The battery of a delivery robot is lowered out through the floor of its electronics bay. This part closes that opening and carries the battery.

- Datum: centre of the opening, which is 300 × 138 mm with 4 mm corners, in a 2.5 mm floor.
- Twelve M4 nuts sit in the floor: at x = 0, ±80 and ±160 with y = ±80, and at x = ±160 with y = 0.
- Battery: 270 × 130 × 72 mm, 3.1 kg, standing on the part, with M4 threads in its base at x = ±110, y = ±50.
- A 3 mm foam seal lies between part and floor, to be squeezed to 2 mm all round.
- It faces the road: spray, grit, and as little depth below the floor as possible.
- Removed with a hand tool at the depot; 20 a year.

Since the part may add only little depth below the floor, I keep it a flat sheet without flanges: 2 mm of 5052, laser-cut and painted. The alloy resists wet roads, and a flat blank needs no tool.

The outline is 336 × 180 mm with 8 mm corners. It overlaps the opening by 18 mm at the ends and 21 mm along the sides, which gives the foam a wide land and leaves 8 to 10 mm from the screws' centres to the edge. Twelve 4.5 mm holes follow the floor's nuts. No two neighbouring screws are more than 80 mm apart, so the thin sheet presses the foam fairly evenly. The foam alone does not stop the screws at 2 mm: tightened, they would crush it beside them and bow the sheet. Each of the twelve therefore has an aluminium spacer round it, 8 mm across, 4.3 mm in the bore and 2 mm long, which the screw clamps between sheet and floor. I ask the seal's designer for an 8 mm hole in the foam at each screw, to hold the spacer. That leaves at least 6 mm of foam between spacer and opening.

Four more 4.5 mm holes take the battery's screws from below. The battery weighs only 30 N, and its stiff case backs the middle of the sheet. Battery and hatch therefore come down as one unit. These four holes lie inside the foam, and a bare screw head does not keep spray out: each head is bedded on a bead of sealant, which stays undisturbed until the battery is taken off the hatch. The twelve outer screws go in with a sealing threadlocker, since their nuts open into the bay. I choose a grade that a hand tool undoes, and the depot renews it each time it refits the hatch.

The model, in build123d:

```python
"""Hatch, drawn where it sits: x = y = 0 is the opening's centre, z points up, and the floor's upper face is at z = -64."""

from typing import NamedTuple
from build123d import *

SHEET, THIN = 2.5, 2  # the floor's thickness, and the hatch's
FLOOR_Z = -64
BAY_GAP = 2  # the squeezed foam; a spacer round each outer screw keeps it
HATCH = (336, 180)
HATCH_HOLE = (300, 138)
PITCH = {2.5: 0.45, 3: 0.5, 4: 0.7, 5: 0.8, 6: 1, 8: 1.25, 16: 1.5}
CLEAR = {2.5: 2.9, 3: 3.4, 4: 4.5, 5: 5.5, 6: 6.6, 8: 8.5}
CLINCH = {3: (4.2, 6.3, 1.5), 4: (5.4, 7.9, 2), 5: (6.4, 8.7, 2)}  # shank, body, height
X, Y, Z = Vector(1, 0, 0), Vector(0, 1, 0), Vector(0, 0, 1)
HEAD = (Align.CENTER, Align.CENTER, Align.MAX)


class Holes(NamedTuple):
    """Like holes that go in against `out`. kind: drill, ream, tap, sink (countersunk for that screw) or flat (flat bottom)."""

    kind: str
    d: float
    points: list
    out: Vector
    depth: float
    through: bool = True

    def places(self, lift=0):
        return [facing(Vector(p) + self.out * lift, self.out) for p in self.points]

    def reversed(self):
        """The same through holes, entered from the other side."""
        return self._replace(points=[tuple(Vector(p) - self.out * self.depth) for p in self.points], out=-self.out)

    def as_(self, kind, d, lift, depth, through=True):
        """The same pattern in the piece that lies `lift` further out."""
        return Holes(kind, d, [tuple(Vector(p) + self.out * lift) for p in self.points], self.out, depth, through)


def facing(at, out):
    return Plane(at, x_dir=Y.cross(out) if abs(Vector(out).Y) < 0.9 else X, z_dir=out).location


def four(x, y, *z):
    return [(a * x, b * y, *z) for a in (-1, 1) for b in (-1, 1)]


def cut(*groups):
    """Cuts groups of holes from the part that is being built."""
    for h in groups:
        with Locations(*h.places()):
            Cylinder((CLEAR[h.d] if h.kind == "sink" else h.d) / 2, h.depth, rotation=(0, 0, 35), align=HEAD, mode=Mode.SUBTRACT)
            if h.kind == "tap" and not h.through:
                Cylinder((h.d - PITCH[h.d]) / 2, h.depth + 3 * PITCH[h.d], rotation=(0, 0, 35), align=HEAD, mode=Mode.SUBTRACT)
            if h.kind == "ream" and not h.through:
                Cylinder(h.d / 2 - 0.1, h.depth + 1, align=HEAD, mode=Mode.SUBTRACT)
            if h.kind == "sink":
                Cone(h.d / 2, 1.12 * h.d, 0.62 * h.d, rotation=(0, 0, 35), align=HEAD, mode=Mode.SUBTRACT)


def through(d, points, out, t):
    return Holes("drill", d, points, out, t)


TRAY_Z = FLOOR_Z - SHEET
HATCH_NUTS = through(CLINCH[4][0], [(x, y, FLOOR_Z) for x in range(-160, 161, 80) for y in (-80, 0, 80) if y or abs(x) > HATCH_HOLE[0] / 2], Z, SHEET)
HATCH_Z = TRAY_Z - BAY_GAP
HATCH_SCREWS = through(CLEAR[4], [(x, y, HATCH_Z - THIN) for x, y, _ in HATCH_NUTS.points], -Z, THIN)
BATTERY_SCREWS = through(CLEAR[4], four(110, 50, HATCH_Z - THIN), -Z, THIN)  # inside the foam, so their heads are bedded on sealant

with BuildPart() as hatch:
    with BuildSketch(Plane.XY.offset(HATCH_Z)):
        RectangleRounded(*HATCH, 8)
    extrude(amount=-THIN)
    cut(HATCH_SCREWS, BATTERY_SCREWS)

result = hatch.part
```
